This is the centre of a small rubber-treaded wheel on a pipe crawler. All distances run outward from the crawler's centre plane. The axle offers a 48 mm flange with its face at 98.5 mm, a 17.85 mm pilot up to 107 mm and four M6 threads on a 36 mm circle.

The hull's side is at 64 mm. A fixed seal housing stands out from it: 82 mm across up to 68 mm, with screw heads to 72 mm, then 50 mm across up to 91.5 mm. The tread needs a 98 mm seat from 67.5 to 99.5 mm. On some axles a 50 mm hub bolts against the core at 103 mm and brings in 211 N from a tyre at 147 mm, and up to 15 N m of torque. It works wet, and 360 are made a year.

The wheel has to sit over a housing that does not turn, so the core is a cup. It is turned from 6061, drilled and anodised; the rubber is moulded onto its plain 98 mm rim.

An 86 mm recess, 29 mm deep, clears the housing's flange by 2 mm all round and leaves a 6 mm rim. A second step, 49 mm across and 2 mm deep, lets the axle's flange in up to its seat. The web there is 4.5 mm thick, backed by a boss that tapers from 57 to 50 mm and so meets the hub's full face. Farther out the web thins to 3 mm.

An 18 mm bore centres the core on the pilot. Four 6.6 mm holes take the M6 screws: 15 N m on their 18 mm radius is 208 N a screw, which the clamped faces carry by friction.

The part in build123d (millimetres):

```python
"""Wheel core. A cup that reaches over the seal carrier, and is screwed to the flange of its axle.

z runs outward from the cup's open rim, which lies 67.5 mm from the crawler's centre plane.
"""

import math
from build123d import *

UP = (0, 0, 1)
ON_BASE = (Align.CENTER, Align.CENTER, Align.MIN)
HANGING = (Align.CENTER, Align.CENTER, Align.MAX)
CLEARANCE = {3: 3.4, 4: 4.5, 5: 5.5, 6: 6.6, 8: 9}


def sind(angle):
    return math.sin(math.radians(angle))


def cosd(angle):
    return math.cos(math.radians(angle))


def circle_of(diameter, count, start=45):
    return [(diameter / 2 * cosd(start + 360 * k / count), diameter / 2 * sind(start + 360 * k / count)) for k in range(count)]


WHEEL_W = 32
CORE_D, CORE_RECESS_D, CORE_RECESS, CORE_SEAT, CORE_L = 98, 86, 29, 31, 35.5
HUB_D = 50
HUB_BORE = 18
HUB_HOLES = circle_of(36, 4)
CORE_BOSS_D = HUB_D + 2 * (CORE_L - WHEEL_W)
AXLE_FLANGE_D = 48


def facing(point, way, across=None):
    """A place whose z points along way."""
    return Plane(origin=tuple(point), z_dir=tuple(way), x_dir=across).location


def level(points, z):
    return [(x, y, z) for x, y in points]


def holes(points, way, d, depth):
    """Flat holes into the face that looks along way."""
    with Locations(*[facing(point, way) for point in points]):
        Cylinder(d / 2, depth, align=HANGING, mode=Mode.SUBTRACT)


def disc(d, z0, z1, mode=Mode.ADD):
    with Locations((0, 0, min(z0, z1))):
        Cylinder(d / 2, abs(z1 - z0), align=ON_BASE, mode=mode)


def rims(part, *circles):
    """The round edges about z that are given as (diameter, z)."""
    return [e for e in part.edges().filter_by(GeomType.CIRCLE)
            if any(abs(2 * e.radius - d) < 0.002 and (e.arc_center - Vector(0, 0, z)).length < 0.002 for d, z in circles)]


with BuildPart() as core:
    disc(CORE_D, 0, WHEEL_W)
    with Locations((0, 0, WHEEL_W)):
        Cone(CORE_BOSS_D / 2, HUB_D / 2, CORE_L - WHEEL_W, align=ON_BASE)
    disc(CORE_RECESS_D, 0, CORE_RECESS, Mode.SUBTRACT)
    disc(AXLE_FLANGE_D + 1, CORE_RECESS, CORE_SEAT, Mode.SUBTRACT)
    disc(HUB_BORE, CORE_SEAT, CORE_L, Mode.SUBTRACT)
    chamfer(rims(core, (CORE_RECESS_D, 0), (HUB_BORE, CORE_SEAT)), 0.3)
    holes(level(HUB_HOLES, CORE_L), UP, CLEARANCE[6], CORE_L - CORE_SEAT)

result = core.part
```
